- One of two prongs with which a toy robot picks up 50 g blocks.
- The blocks have a slot underneath, 30 mm wide and 12 mm high, and both prongs must enter it together.
- Datum: the floor, and the front face of the vertical plastic plate that carries the prong.
- Plate: two M3 screws, 13 and 25 mm above the floor. The prongs' centre lines are 12 mm apart.
- The fork turns about an axis 40 mm behind the datum face and 51 mm above the floor. If a tip catches, the stalled drive puts 0.18 N m on one prong.
- Pushing against a wall: 5 N along the prong.
- Handled by children, so no sharp corners, and no rust from damp hands.
- 20,000 a year.

Thin and stiff points to steel. An angle of 1 mm DC01 has a blade 34 mm long and a leg 24 mm high. It is 10 mm wide, which leaves 2 mm between the prongs and makes the pair 22 mm wide, inside the 30 mm slot.

A caught tip is the worst case. It is 74 mm ahead of the axis, so 0.18 N m gives 2.4 N there and about 83 N mm in the leg. Beside the leg's slot 6.6 mm of width is left, with a section modulus of 1.1 mm³. That makes 75 MPa, well under the yield of DC01.

One 3.4 mm slot in the leg takes both screws. The blade has a slot too, and a 3.4 mm hole that locates the strip in the progressive die. The bend has a 1 mm inner radius, and the free corners are rounded to 2 mm. Tumbling removes the burrs. Nickel plating would keep rust off, but nickel can set off a skin allergy, and EU toy rules bar it from coatings that children can touch. So the prong is zinc plated instead, 8 µm thick and passivated without chromium(VI).

CAD program (FreeCAD, mm):

```python
"""Tine. The blade lies on z = 0, which is 6 mm above the floor, and points to -y; the back of the upright leg is y = 0, the plate's front face."""

import FreeCAD as App
import Part
from FreeCAD import Vector

PITCH = 12
PLATE = 3
POST_FIRST = PITCH - PLATE  # from ARM_TOP down to the highest hole
ARM_TOP = 70
ARM_ROWS = [ARM_TOP - POST_FIRST - k * PITCH for k in range(5)]  # heights of the plate's holes above the floor
TINE_T, TINE_W, TINE_L, TINE_H, TINE_R, TINE_CORNER = 1, 10, 34, 24, 1, 2
TINE_Z, TINE_SLOT, TINE_PILOT, TINE_SLOT_YS = 6, 3.4, 7, (13, 29)
TINE_BOLT_Z = ARM_ROWS[4] + PITCH / 2 - TINE_Z


def bend_edges(shape, y, z):
    """The edge across the tine's width at y, z."""
    return [e for e in shape.Edges if e.CenterOfMass.distanceToPoint(Vector(0, y, z)) < 1e-4]


def slot(centres):
    """A slot cutter along y, centred on the origin, from z = 0 up through the sheet."""
    r, h = TINE_SLOT / 2, centres / 2
    wire = Part.Wire([
        Part.LineSegment(Vector(r, -h, 0), Vector(r, h, 0)).toShape(),
        Part.Arc(Vector(r, h, 0), Vector(0, h + r, 0), Vector(-r, h, 0)).toShape(),
        Part.LineSegment(Vector(-r, h, 0), Vector(-r, -h, 0)).toShape(),
        Part.Arc(Vector(-r, -h, 0), Vector(0, -h - r, 0), Vector(r, -h, 0)).toShape(),
    ])
    return Part.Face(wire).extrude(Vector(0, 0, TINE_T))


outer = TINE_R + TINE_T
side = [(0, 0), (0, TINE_H), (-TINE_T, TINE_H), (-TINE_T, TINE_T), (-TINE_L, TINE_T), (-TINE_L, 0), (0, 0)]
profile = Part.makePolygon([Vector(-TINE_W / 2, y, z) for y, z in side])
tine = Part.Face(profile).extrude(Vector(TINE_W, 0, 0))
tine = tine.makeFillet(outer, bend_edges(tine, 0, 0))
tine = tine.makeFillet(TINE_R, bend_edges(tine, -TINE_T, TINE_T))

# corners at the blade's tip and the leg's top
corners = [
    e for e in tine.Edges
    if abs(abs(e.CenterOfMass.x) - TINE_W / 2) < 1e-4
    and (abs(e.CenterOfMass.y + TINE_L) < 1e-4 or abs(e.CenterOfMass.z - TINE_H) < 1e-4)
]
tine = tine.makeFillet(TINE_CORNER, corners)

blade_slot = slot(TINE_SLOT_YS[1] - TINE_SLOT_YS[0]).translated(Vector(0, -sum(TINE_SLOT_YS) / 2, 0))
pilot = Part.makeCylinder(TINE_SLOT / 2, TINE_T, Vector(0, -TINE_PILOT, 0))
leg_slot = slot(PITCH).rotated(Vector(0, 0, 0), Vector(1, 0, 0), 90).translated(Vector(0, 0, TINE_BOLT_Z))
tine = tine.cut([blade_slot, pilot, leg_slot])

result = tine  # drawn bare; finish: zinc plated, 0.008 thick, passivated without chromium(VI), no nickel
Part.show(result)
```
